- Lets an installer fix a 0.4 kg radio to the back of a dish by hand, with a clockwise twist.
- Datum: the hub's rear face, z = 0, with z backward.
- Radio: 58 mm neck with four lugs at its front face, each 35 degrees wide, 3 mm thick, 64.4 mm across. Seated, the neck stops at z = 0.5 and the radio's body starts at z = 12.5.
- A rubber seal stands 1.3 mm out of the hub when free and pushes the radio back.
- Hub: four M4 threads at radius 40, 90 degrees apart.
- The radio must sit upright or turned by 45 degrees.
- It must not work loose in wind (about 50 N on the radio). The lock is reached from above.
- A bracket surrounds the port with a 94 mm hole.
- 20,000 a year, outdoors.

The lugs call for a bayonet, and its ramps and stops are shapes that a die forms for nothing. The ring is cast in A380, with no undercut: the die's lower half reaches through the bore to form the catches' undersides.

Four catches reach in to 59 mm across, with 45-degree gaps between them for the 35-degree lugs. Their flat undersides lie at z = 3.5, which holds a 3 mm lug at 0.5. Before the flat, 15 degrees of ramp at a 9-degree slope rise at least 1.2 mm, more than the 0.8 mm by which the seal is squeezed. The lugs slip under and are drawn in. Stops end the turn after about 40 degrees.

A slanted boss takes an M4 thumb screw, whose tip stands behind one lug and blocks its way back. The boss ends just below the radio's body.

The 3 mm base is 92 mm across and has eight holes at radius 40. Using the other four turns the radio by 45 degrees.

CAD program (CadQuery, mm):

```python
"""Port ring."""

from math import radians, sin, sqrt
import cadquery as cq

DRAFT = 2
CLEAR = {4: 4.5, 5: 5.5, 6: 6.6, 8: 9}  # clearance holes
FEED_SCREW_R = 40
PORT_R, PORT_BORE_R, PORT_WALL, PORT_H, CATCH_R, CATCH_Z = 46, 33, 3, 7, 29.5, 3.5
TWIST, TAB_ANGLE, LAND_ANGLE, RAMP_ANGLE, ENTRY = 45, 35, 20, 9, 1.5  # four-lug bayonet, with chamfered entries
STOP_ANGLE = 90 - TAB_ANGLE - TWIST
KEEPER_SLOPE = 30
KEEPER_Z = 2.3
KEEPER_PLAY = 0.2
KEEPER_L = 25
KEEPER_BOSS_L, KEEPER_BOSS_W = 13, 7
NECK_D = 58


def outline(*corners):
    """A face through corners (x, y), or (x, y, radius) where it is rounded."""
    face = cq.Sketch().polygon([c[:2] for c in corners + corners[:1]])
    for x, y, radius in (c for c in corners if len(c) == 3):
        face = face.reset().vertices(cq.selectors.NearestToPointSelector((x, y, 0))).fillet(radius)
    return face.reset()


def turned(*corners, angle=360):
    """A body of revolution about z, from corners (r, z)."""
    return cq.Workplane("XZ").placeSketch(outline(*corners)).revolve(angle, (0, 0, 0), (0, 1, 0))


def port_catch():
    """One catch of the bayonet: a ramp, a flat land and the stop, which ends at angle 0."""
    def across(angle, z, slope):
        return cq.Workplane(cq.Plane(
            cq.Location((0, 0, 0), (0, 0, 1), angle)
            * cq.Location((CATCH_R, 0, z))
            * cq.Location((0, 0, 0), (1, 0, 0), slope)
        )).rect(60, 60)

    stop = turned((CATCH_R + 0.2, 0), (PORT_BORE_R + 1, 0), (PORT_BORE_R + 1, CATCH_Z), (CATCH_R, CATCH_Z), angle=STOP_ANGLE)
    return (
        turned((CATCH_R, CATCH_Z), (PORT_BORE_R + 1, CATCH_Z), (PORT_BORE_R + 1, PORT_H), (CATCH_R + 1, PORT_H), (CATCH_R + 0.15, PORT_H - 1),
               angle=STOP_ANGLE + TAB_ANGLE)
        .rotate((0, 0, 0), (0, 0, 1), -STOP_ANGLE)
        .cut(across(LAND_ANGLE, CATCH_Z, RAMP_ANGLE).extrude(-10))
        .cut(across(TAB_ANGLE, PORT_H - ENTRY, -45).extrude(10))
        .cut(across(-STOP_ANGLE, PORT_H - ENTRY, 45).extrude(10))
        .union(stop.rotate((0, 0, 0), (0, 0, 1), -STOP_ANGLE))
    )


TABS = [90 * i - TAB_ANGLE / 2 for i in range(4)]
KEEPER_SIDE = cq.Location((0, 0, 0), (0, 0, 1), 90 + TAB_ANGLE / 2) * cq.Location((0, 2 + KEEPER_PLAY, 0))
KEEPER_TIP = (
    KEEPER_SIDE
    * cq.Location((sqrt(NECK_D**2 / 4 - (2 + KEEPER_PLAY)**2) + 2 * sin(radians(KEEPER_SLOPE)), 0, KEEPER_Z))
    * cq.Location((0, 0, 0), (0, 1, 0), 90 - KEEPER_SLOPE)
)


def port_casting():
    side, tip = cq.Plane(KEEPER_SIDE), cq.Plane(KEEPER_TIP)
    top, low = (side.toLocalCoords(tip.toWorldCoords((x, 0, KEEPER_BOSS_L))) for x in (-4, 4))
    length = low.x - PORT_BORE_R
    boss = (
        cq.Workplane(side)
        .workplane(offset=1)
        .center(PORT_BORE_R + 0.5 + length / 2, 0)
        .rect(length, KEEPER_BOSS_W + 0.4)
        .extrude(top.z, taper=DRAFT)
        .intersect(
            cq.Workplane(tip)
            .workplane(offset=KEEPER_BOSS_L - 20)
            .center(-4 + 10, 0)
            .rect(20, 20)
            .extrude(20)
        )
    )
    ring = turned((PORT_BORE_R, 0), (PORT_R, 0), (PORT_R, PORT_WALL, 1), (PORT_BORE_R + 2.5, PORT_WALL, 0.5),
                  (PORT_BORE_R + 2.3, PORT_H, 1), (PORT_BORE_R + 0.2, PORT_H), (PORT_BORE_R - 0.15, CATCH_Z))
    catch = port_catch()
    for angle in TABS:
        ring = ring.union(catch.rotate((0, 0, 0), (0, 0, 1), angle))
    # two patterns, for upright and slant polarisation
    screws = cq.Workplane("XY").polarArray(FEED_SCREW_R, 0, 360, 8).circle(CLEAR[4] / 2).extrude(PORT_H)
    return ring.union(boss).cut(screws)


result = port_casting().cut(cq.Workplane(cq.Plane(KEEPER_TIP)).circle(2).extrude(KEEPER_L))
```
